A robot arm for ultrasound scans stands on this plate, which ties it to the cart's frame. Datum: x along the cart, y across it; the arm's axis is at (0, −65).

- Frame: two 40 mm tubes along x at y = ±130. M8 screws come up through their 2 mm walls at x = −190 and 180.
- Arm's foot: four M8 on Ø100 at 45° round the axis, two more at (−149, −99) and (−149, −31). Two 6 mm pins at (0, −10) and (0, −120).
- Under the foot hang two connectors with 50.8 mm square flanges, at x = ±32, y = −65.
- The foot covers Ø160 round the axis, with a tail 98 mm wide to x = −160. Liquid must not pass beneath it.
- A 20 mm ABS pad is bonded on the plate and covers it all round the foot. The 3 mm joint between pad and foot is filled with sealant.
- A 1.5 mm trim band wraps the rim, except between y = ±151 at the x = 277 end: outside x −365 to 277, y ±220, corners R70.
- M6 earth point at (−110, −10).
- Tipping moment from the arm: 204 N m.
- Ten a year.

The plate must be stiff between two tubes 220 mm apart and take threads, so it is 12 mm S235, laser cut, then drilled, tapped and, for the pins, reamed. An M8 × 12 screw through the tube's wall gets 10 mm of thread, 1.25 diameters.

Beside the connector opening 175 mm of steel is left between the neighbouring windows. Even if that strip took the whole moment, it would see 204,000 / (175 × 12² / 6) = 49 MPa, far below the 235 MPa yield.

The weakest spots are the two 20 mm strips at y = 0 to 20, between the long window and the two windows beside the foot. With the tube at y = −130 as a hinge, 140 mm from them, they share 204,000 / 140 = 1,460 N. Half of that bends the longer strip, 115 mm, with 730 × 115 / (20 × 12² / 6) = 175 MPa: below yield, but only by a factor of 1.3.

The opening is 120 × 53 mm, which passes both connector flanges and stays under the foot. Six windows with R15 corners take out about 11 kg. They leave solid strips over the tubes and lie outside the foot and its sealed joint, under the pad, which keeps liquid out of them.

The outline is drawn in by 1.5 mm, so the trim band lies against the rim. The pin holes are 5.98 mm, for a press fit; the foot slides over the pins.

CAD program (build123d, mm):

```python
"""Deck plate."""

import math
from build123d import *

def polar(radius, angle, centre=(0, 0)):
    return (centre[0] + radius * math.cos(math.radians(angle)), centre[1] + radius * math.sin(math.radians(angle)))


def ring(count, circle, start=0, centre=(0, 0)):
    return [polar(circle / 2, start + k * 360 / count, centre) for k in range(count)]


ARM_Y = -65
CLEAR = {2.5: 2.9, 3: 3.4, 4: 4.5, 5: 5.5, 6: 6.6, 8: 9}
PRESS = -0.02
MOUNT_SCREWS, MOUNT_DOWELS = ring(4, 100, 45) + [(-149, -34), (-149, 34)], [(0, 55), (0, -55)]  # the last two screws hold the tail down
MOUNT_DOWEL_D = 6
SOCKET_WINDOW = (120, 53)
SHEET_T = 1.5
DECK_X = (-365, 277)
DECK_HALF = 220
DECK_R = 70
DECK_T = 12
POST_Y = 130
DECK_SCREWS = [(x, y) for x in (-190, 180) for y in (-POST_Y, POST_Y)]
DECK_WINDOWS = [(-348, -295, -150, 150), (-265, 225, 20, 100), (-275, 215, 156, 200), (-275, 215, -200, -156), (110, 225, -100, 0), (-265, -185, -100, 0)]
DECK_EARTH_AT = (-110, -10)
XY = Plane.XY
FOOTED = (Align.CENTER, Align.CENTER, Align.MIN)


def outline(chain, inset=0, z=0, least=0):
    """The face inside a chain of circles, drawn in by inset; outer corners keep the radius `least`."""
    lines = []
    for (x0, y0, r0), (x1, y1, r1) in zip(chain, chain[1:] + chain[:1]):
        angle = math.atan2(y1 - y0, x1 - x0) - math.acos((r0 - r1) / math.hypot(x1 - x0, y1 - y0))
        normal = Vector(math.cos(angle), math.sin(angle))
        lines.append((normal, normal.X * x0 + normal.Y * y0 + r0 - inset))
    arcs = []
    for k, (x, y, r) in enumerate(chain):
        (a, da), (b, db) = lines[k - 1], lines[k]
        radius, centre = (r - inset if r < 0 else max(r - inset, least) if r else 0), Vector(x, y, z)
        if radius != r - inset:
            cross = a.X * b.Y - a.Y * b.X
            centre = Vector(((da - radius) * b.Y - (db - radius) * a.Y) / cross, ((db - radius) * a.X - (da - radius) * b.X) / cross, z)
        arcs.append((centre + a * radius, Vector(-a.Y, a.X), centre + b * radius))
    edges = []
    for (start, way, end), following in zip(arcs, arcs[1:] + arcs[:1]):
        if (end - start).length > 1e-6:
            edges.append(Edge.make_tangent_arc(start, way, end))
        edges.append(Edge.make_line(end, following[0]))
    return Face(Wire(edges))


def oblong(x0, x1, y0, y1, radius=0):
    """The chain of a rectangle with round corners."""
    return [(x1 - radius, y0 + radius, radius), (x1 - radius, y1 - radius, radius), (x0 + radius, y1 - radius, radius), (x0 + radius, y0 + radius, radius)]


def centred(length, width, radius=0, at=(0, 0)):
    return oblong(at[0] - length / 2, at[0] + length / 2, at[1] - width / 2, at[1] + width / 2, radius)


def pad(face, z0, z1, plane=XY, mode=Mode.ADD):
    """Extrudes a sketch, or a chain, between two heights."""
    face = outline(face) if isinstance(face, list) else face
    extrude(plane.offset(z0).location * face, z1 - z0, dir=plane.z_dir, mode=mode)


def cut(face, z0, z1, plane=XY):
    pad(face, z0, z1, plane, Mode.SUBTRACT)


def drill(points, d, z0, z1, plane=XY):
    with Locations(*[plane.location * Pos(x, y, min(z0, z1)) for x, y in points]):
        Cylinder(d / 2, abs(z1 - z0), align=FOOTED, mode=Mode.SUBTRACT)


def moved(points, to):
    return [(x + to[0], y + to[1]) for x, y in points]


def deck_chain():
    return oblong(*DECK_X, -DECK_HALF, DECK_HALF, DECK_R)


def on_deck(points):
    return moved(points, (0, ARM_Y))


with BuildPart() as plate:
    pad(outline(deck_chain(), SHEET_T), 0, DECK_T)
    for window in DECK_WINDOWS:
        cut(oblong(*window, 15), 0, DECK_T)
    cut(centred(*SOCKET_WINDOW, 3, (0, ARM_Y)), 0, DECK_T)
    drill(on_deck(MOUNT_SCREWS), CLEAR[8], 0, DECK_T)
    drill(on_deck(MOUNT_DOWELS), MOUNT_DOWEL_D + PRESS, 0, DECK_T)
    drill(DECK_SCREWS, 8, 0, DECK_T)
    drill([DECK_EARTH_AT], 6, 0, DECK_T)

result = plate.part
```
